Syringes on our laboratory pump are held by a clamp that one central post pulls down. Design the piece the user turns.

The post is stainless steel, 8 mm in diameter, and turns with your part. Its upper end is an M6 stud, 10 mm long, above a flat shoulder. Below, your part presses on the flange of a bronze sleeve: a flat ring, 8.1 mm inside and 11.5 outside, level with the post's shoulder. It rubs there as it tightens.

People tighten it with finger and thumb, often in wet gloves, to about 0.5 N m, which pulls the post with some 300 N. From the thinnest syringes to 20 ml ones it rises 19 mm, about 15 turns of the post's M8 thread, and over 30 more take the post out of the pump, so it must spin easily between the fingers. It must never come off the post. Spilled reagents and wiping are routine. We fit 500 a year.

For 15 turns and more a slim round knob spins faster between the fingers than one with wings, so I make it 15 mm in diameter and 20 mm tall, knurled on the large diameter for wet gloves. It is turned from 303 stainless and passivated, since it is wiped and splashed.

The lower 5.5 mm is a neck of 10 mm, which lifts the knurl off the clamp and leaves room for fingertips. The neck's end face does two jobs: the post's shoulder tightens against its middle, and its outer part runs on the bronze flange. That ring, 8.1 to 9.4 mm inside the 0.3 mm chamfer, is 18 mm², so 300 N presses with about 17 MPa.

The M6 thread is blind, 12 mm deep for the 10 mm stud, so the shoulder seats before the stud bottoms. Thread locker keeps the two together. The closed top keeps liquid out, and 1 mm chamfers take off the edges.

The part in build123d (millimetres):

```python
"""Clamp knob. Knurled on its large diameter."""

from math import radians, tan
from build123d import *

MOUTH = 0.3
POST_STUD = 6
KNOB_D, KNOB_H, KNOB_NECK, KNOB_NECK_H, KNOB_EDGE, KNOB_THREAD = 15, 20, 10, 5.5, 1, 12
DOWN = (Align.CENTER, Align.CENTER, Align.MAX)
PITCH = {2.5: 0.45, 3: 0.5, 4: 0.7, 5: 0.8, 6: 1, 8: 1.25}
BOTTOM = (0, 0, -1)


def facing(at, way):
    return Location(Plane(at, z_dir=way))


def holes(spots, way, d, depth, point=False, mouth=0):
    """Holes from spots on a face that looks toward way, with the drill's point and a lead-in."""
    with Locations(*[facing(at, way) for at in spots]):
        Cylinder(d / 2, depth, align=DOWN, mode=Mode.SUBTRACT)
        if mouth:
            Cone(d / 2, d / 2 + mouth, mouth, align=DOWN, mode=Mode.SUBTRACT)
        if point:
            with Locations((0, 0, -depth)):
                Cone(0, d / 2, d / 2 / tan(radians(70)), align=DOWN, mode=Mode.SUBTRACT)


def tapped(spots, way, d, depth):
    """Blind threads, drilled two pitches deeper."""
    holes(spots, way, d - PITCH[d], depth + 2 * PITCH[d], point=True)
    holes(spots, way, d, depth)


KNOB_PROFILE = [(KNOB_NECK / 2 - MOUTH, 0), (KNOB_NECK / 2, MOUTH), (KNOB_NECK / 2, KNOB_NECK_H), (KNOB_D / 2 - KNOB_EDGE, KNOB_NECK_H),
                (KNOB_D / 2, KNOB_NECK_H + KNOB_EDGE), (KNOB_D / 2, KNOB_H - KNOB_EDGE), (KNOB_D / 2 - KNOB_EDGE, KNOB_H)]

with BuildPart() as knob:
    with BuildSketch(Plane.XZ):
        Polygon((0, 0), *KNOB_PROFILE, (0, KNOB_H), align=None)
    revolve(axis=Axis.Z)
    tapped([(0, 0, 0)], BOTTOM, POST_STUD, KNOB_THREAD)

result = knob.part
```
